- Closes the opening through which a technician reaches the fuses and power board of an outdoor robot. 100 a year.
- Datum: the centre of the opening, which is 284 mm wide and 128 mm high, in a flat upright wall.
- Four M4 nuts in the wall, 310 × 155 mm apart.
- A foam ring 8 mm wide runs round the opening, with ears of 10 mm radius round the screws. Metal spacers at the screws hold the cover 2 mm off the wall.
- Two aluminium bars, 10 × 10 × 270 mm, are bonded to the inner face 57 mm above and below centre and stand in the opening.
- The flat wall is 411 mm wide. It is free from 94 mm below centre to 94 mm above.
- Must keep out rain and dust to IP54; the only load is the foam's push.

With the bars there to resist bending, the cover itself can be a plain flat sheet: each bar has a second moment of 833 mm⁴, against 182 × 2³/12 = 121 for the whole sheet. So 2 mm of 5052 is enough, laser-cut with no bends.

The size follows the foam. Its ears reach 165 mm sideways and 87.5 mm up and down from the centre. At 348 × 182 mm the sheet covers them with 9 and 3.5 mm to spare and stays within the free part of the wall.

Four 4.5 mm holes take the M4 screws with some play for the nuts' positions. The corners have a 4 mm radius, so that they don't catch a hand.

The part in CadQuery (millimetres):

```python
"""Hatch, drawn lying flat: x runs across the wall, y up and z outward. The origin is in line with the opening's centre, on the cover's inner face, 2 mm off the wall."""

import cadquery as cq

HATCH = (348, 182)
HATCH_SCREWS = (310, 155)
PANEL_T = 2
CLEAR = {2: 2.4, 3: 3.4, 4: 4.5, 5: 5.5, 6: 6.6, 8: 9}


def flat_plate(width, length, t, radius=3):
    """A rectangular plate standing on z = 0."""
    return (
        cq.Workplane("XY")
        .box(width, length, t, centered=(True, True, False))
        .edges("|Z")
        .fillet(radius)
    )


result = (
    flat_plate(*HATCH, PANEL_T, 4)
    .faces(">Z")
    .workplane(origin=(0, 0, PANEL_T))
    .rarray(*HATCH_SCREWS, 2, 2)
    .hole(CLEAR[4])
)
```
